An AT10 belt, 45 mm wide, ends in a sliding lock on a linear axis's carriage, and this piece holds its teeth there against 3,000 N. The lock is a sleeve 110 mm long and 45.4 mm wide inside; measured up from its two lips, which stand 40 mm apart, the belt's tooth roots lie at 7.0 mm and the sleeve's roof at 9.3 mm. Over the last 20 mm, away from the pull, the sleeve's side walls are cut away up to 7.3 mm, so that a piece up to 50 mm wide finds two wall ends, each 2.3 mm thick, to pull against; those ends have a 2 mm radius at the top. Belt and piece must slide in together by hand. Indoors, light dust; 800 a year.

Holding the teeth by their shape needs no squeeze, so the belt can slide in by hand and can't creep out. The piece uses the sleeve's whole 110 mm for eleven tooth spaces, 273 N each. The spaces have the belt's 25° flanks and run through from side to side, which makes them simple to mill.

Two lugs at the inner end widen it from 45 to 50 mm and pull on the wall ends. They are 4.5 mm high, so they stay 0.8 mm below the start of the radius and bear on flat metal. The contact is 2 x 2.3 x 4.5 mm, which gives about 145 MPa. That calls for 7075-T6, milled from bar and tumbled. An 8 mm round relief beside each lug clears the corner, so the lug's face is flat right to its root.

The model, in FreeCAD:

```python
"""Clamp segment. Z counts from the underside of the axis's body, so the sleeve's lips lie at 56; the belt pulls toward +X."""

from math import radians, tan
import FreeCAD as App
import Part
from FreeCAD import Vector

TOOTH_PITCH = 10
BELT_W = 45
TOOTH_H = 2.5
TOOTH_TIP = 5
FLANK = 25
TOOTH_ROOT = TOOTH_TIP + 2 * TOOTH_H * tan(radians(FLANK))
TOOTH = [(-TOOTH_ROOT / 2, 0), (-TOOTH_TIP / 2, -TOOTH_H), (TOOTH_TIP / 2, -TOOTH_H), (TOOTH_ROOT / 2, 0)]
PULLEY_D = 49.07
AXIS_Z = 38.5
BELT_LAND = AXIS_Z + PULLEY_D / 2
LOCK_L = 110
LOCK_W = 50
SEGMENT_Z = 56
LUG_L = 20
LUG_RELIEF = 8
LUG_TOP = BELT_LAND - TOOTH_H
LOCK_TEETH = [-(i + 0.5) * TOOTH_PITCH for i in range(LOCK_L // TOOTH_PITCH)]

lug_x = -LOCK_L + LUG_L
relief_x = lug_x + LUG_RELIEF / 2
relief_y = BELT_W / 2 - LUG_RELIEF / 2

lugs = Part.makePolygon([
    Vector(lug_x, -BELT_W / 2, SEGMENT_Z),
    Vector(lug_x, -LOCK_W / 2, SEGMENT_Z),
    Vector(-LOCK_L, -LOCK_W / 2, SEGMENT_Z),
    Vector(-LOCK_L, LOCK_W / 2, SEGMENT_Z),
    Vector(lug_x, LOCK_W / 2, SEGMENT_Z),
    Vector(lug_x, BELT_W / 2, SEGMENT_Z),
])
belt = Part.makePolygon([
    Vector(lug_x + LUG_RELIEF, BELT_W / 2, SEGMENT_Z),
    Vector(0, BELT_W / 2, SEGMENT_Z),
    Vector(0, -BELT_W / 2, SEGMENT_Z),
    Vector(lug_x + LUG_RELIEF, -BELT_W / 2, SEGMENT_Z),
])
reliefs = [
    Part.Arc(
        Vector(lug_x, side * BELT_W / 2, SEGMENT_Z),
        Vector(relief_x, side * relief_y, SEGMENT_Z),
        Vector(lug_x + LUG_RELIEF, side * BELT_W / 2, SEGMENT_Z),
    ).toShape()
    for side in (-1, 1)
]
outline = Part.Wire(lugs.Edges + [reliefs[1]] + belt.Edges + [reliefs[0]])
segment = Part.Face(outline).extrude(Vector(0, 0, BELT_LAND - SEGMENT_Z))

tooth_points = [Vector(x, -LOCK_W, z) for x, z in TOOTH]
tooth = Part.Face(Part.makePolygon(tooth_points + tooth_points[:1])).extrude(Vector(0, 2 * LOCK_W, 0))
segment = segment.cut([tooth.translated(Vector(x, 0, BELT_LAND)) for x in LOCK_TEETH])

# The lugs have no teeth, and bear below the radius at the top of the sleeve's wall ends
lug_cuts = [
    Part.makeBox(LUG_L, (LOCK_W - BELT_W) / 2, BELT_LAND - LUG_TOP, Vector(-LOCK_L, y, LUG_TOP))
    for y in (-LOCK_W / 2, BELT_W / 2)
]
segment = segment.cut(lug_cuts).removeSplitter()

result = segment
Part.show(result)
```
